- Drives the turning nut of a ball screw that lifts a robot's tool.
- Datum: the nut's end face, z away from the nut. The nut is 39 mm across, with six M5 threads on a 31 mm circle. A 20 mm shaft passes through and slides.
- Belt: HTD 5M, 9 mm wide, endless, between z = 14.25 and 23.25. The pulley needs 36 teeth. The motor's pulley has rims, and the belt is slipped on here last.
- Round the nut, screw heads stand to z = −2.5, no nearer than 28.5 mm to the axis.
- On top sits a sleeve with a 49 mm flange at z = 23, held by three M3 screws on a 42 mm circle. It must run true in a lip seal.
- Peak torque 1.4 N m, up to 3,330 rpm.
- 400 a year.

Two things have to run true on the nut: the belt and the sleeve. I turn the pulley from 6061-T6. A 39 mm recess, 1.5 mm deep, fits over the nut, and a 49 mm recess at the top centres the sleeve at z = 23.

The toothed part is 56.2 mm across and runs from z = 12.5 to 24.5, 12 mm for a 9 mm belt. It has no rims, so the endless belt slides on. Below it the hub narrows to 43 mm. The bore is 20.6 mm, clear of the shaft.

Six M5 screws stand in 9 mm counterbores and grip 8 mm of metal, so their heads stay below the sleeve. The M3 threads are 7 mm deep and sit between them, in the wider toothed part. At peak torque the belt pulls 1.4 / 0.0286 = 49 N, light work for aluminium teeth. These are milled after turning.

The model, in CadQuery:

```python
"""Screw nut pulley."""

import math
import cadquery as cq

EDGE = 0.3
PITCH = {3: 0.5, 4: 0.7, 5: 0.8, 6: 1, 10: 1.5}
CLEAR = {3: 3.4, 4: 4.5, 5: 5.5, 6: 6.6}


def tan(angle):
    return math.tan(math.radians(angle))


OUTER_H = 93
NUT_PROUD = 12.5
SCREW_NUT = dict(hub=39, circle=31)
QUILL_PASS = 20.6
HTD_5M = dict(pitch=5, land=0.57, depth=2.16, root=1.56, tip=0.45, flank=6)  # ISO 13050: the pulley's groove
LIFT_TEETH = 36
BELT_ROOM = 1.5
PULLEY_PILOT = 1.5


def pitch_r(teeth, form=HTD_5M):
    return teeth * form["pitch"] / (2 * math.pi)


def tip_d(teeth, form=HTD_5M):
    return 2 * (pitch_r(teeth, form) - form["land"])


NARROW_FACE = 9 + BELT_ROOM
LIFT_PLANE = 119
NUT_PULLEY_GRIP = 8
NECK_FLANGE = (49, 2.5)
NECK_CIRCLE, NECK_TAP = 42, 7
NUT_PULLEY_HUB, NUT_PULLEY_H = LIFT_PLANE - 1 - OUTER_H - NUT_PROUD, LIFT_PLANE + NARROW_FACE + 0.5 - OUTER_H - NUT_PROUD  # z = 0 is the nut's end face
NECK_SEAT = NUT_PULLEY_H - PULLEY_PILOT


def groove(count, form=HTD_5M):
    """Half the groove on +x of an HTD pulley: the tip radius's start, middle and end, then the flank's foot."""
    r, flank = tip_d(count, form) / 2, math.radians(form["flank"])
    along = cq.Vector(math.cos(flank), math.sin(flank))
    across = cq.Vector(-along.y, along.x)
    root = cq.Vector(r - form["depth"] + form["root"], 0)
    beside = root + across * (form["root"] + form["tip"])
    tip = beside + along * (math.sqrt((r - form["tip"]) ** 2 - beside.dot(across) ** 2) - beside.dot(along))
    land = tip.normalized() * r
    middle = tip + (tip.normalized() - across).normalized() * form["tip"]
    crest, foot = tip - across * form["tip"], root + across * form["root"]
    return [(p.x, p.y) for p in (land, middle, crest, foot)]


def teeth(count, z0, z1, form=HTD_5M):
    """The gaps between the teeth, as cutters."""
    upper = groove(count, form)
    land, middle, crest, foot = upper
    land2, middle2, crest2, foot2 = [(x, -y) for x, y in upper]
    gap = (
        cq.Workplane("XY", origin=(0, 0, z0))
        .moveTo(*land)
        .threePointArc(middle, crest)
        .lineTo(*foot)
        .threePointArc((tip_d(count, form) / 2 - form["depth"], 0), foot2)
        .lineTo(*crest2)
        .threePointArc(middle2, land2)
        .lineTo(land2[0] * 1.05, land2[1] * 1.05)
        .lineTo(land[0] * 1.05, land[1] * 1.05)
        .close()
        .extrude(z1 - z0)
        .val()
    )
    return cq.Workplane("XY").polarArray(0, 0, 360, count).eachpoint(lambda loc: gap.moved(loc))


def tapped(size, depth):
    """A blind tapped hole down from the origin, ending in the drill's point."""
    r, drill = size / 2, (size - PITCH[size]) / 2
    end = depth + 2 * PITCH[size]
    return (
        cq.Workplane("XZ")
        .polyline([(0, 0), (r, 0), (r, -depth), (drill, -depth), (drill, -end), (0, -end - drill * tan(20))])
        .close()
        .revolve(360, (0, 0, 0), (0, 1, 0))
        .val()
    )


hub_r, rim_r = 43 / 2, tip_d(LIFT_TEETH) / 2
nut_r, bore_r, neck_r = SCREW_NUT["hub"] / 2, QUILL_PASS / 2, NECK_FLANGE[0] / 2

# the turned piece, with its square outer corners chamfered
pulley = (
    cq.Workplane("XZ")
    .polyline([
        (hub_r, -PULLEY_PILOT),
        (hub_r, NUT_PULLEY_HUB),
        (rim_r, NUT_PULLEY_HUB),
        (rim_r, NUT_PULLEY_H),
        (neck_r, NUT_PULLEY_H),
        (neck_r, NECK_SEAT),
        (bore_r, NECK_SEAT),
        (bore_r, 0),
        (nut_r, 0),
        (nut_r, -PULLEY_PILOT),
    ])
    .close()
    .revolve(360, (0, 0, 0), (0, 1, 0))
    .edges("%CIRCLE")
    .filter(
        lambda e: e.radius() > rim_r - 0.01
        or e.radius() < bore_r + 0.01
        or e.Center().z < -PULLEY_PILOT + 0.01
        or e.Center().z > NUT_PULLEY_H - 0.01
    )
    .chamfer(EDGE)
)

pulley = pulley.cut(teeth(LIFT_TEETH, NUT_PULLEY_HUB, NUT_PULLEY_H))

# the nut's screws, their heads sunk from the neck's seat
seat = cq.Workplane("XY", origin=(0, 0, NECK_SEAT))
pulley = (
    pulley.copyWorkplane(seat)
    .polarArray(SCREW_NUT["circle"] / 2, 0, 360, 6)
    .cboreHole(CLEAR[5], 9, NECK_SEAT - NUT_PULLEY_GRIP)
)

# the neck's screws
neck_hole = tapped(3, NECK_TAP)
neck_holes = seat.polarArray(NECK_CIRCLE / 2, 30, 360, 3).eachpoint(lambda loc: neck_hole.moved(loc), True)
pulley = pulley.cut(neck_holes)

result = pulley
```
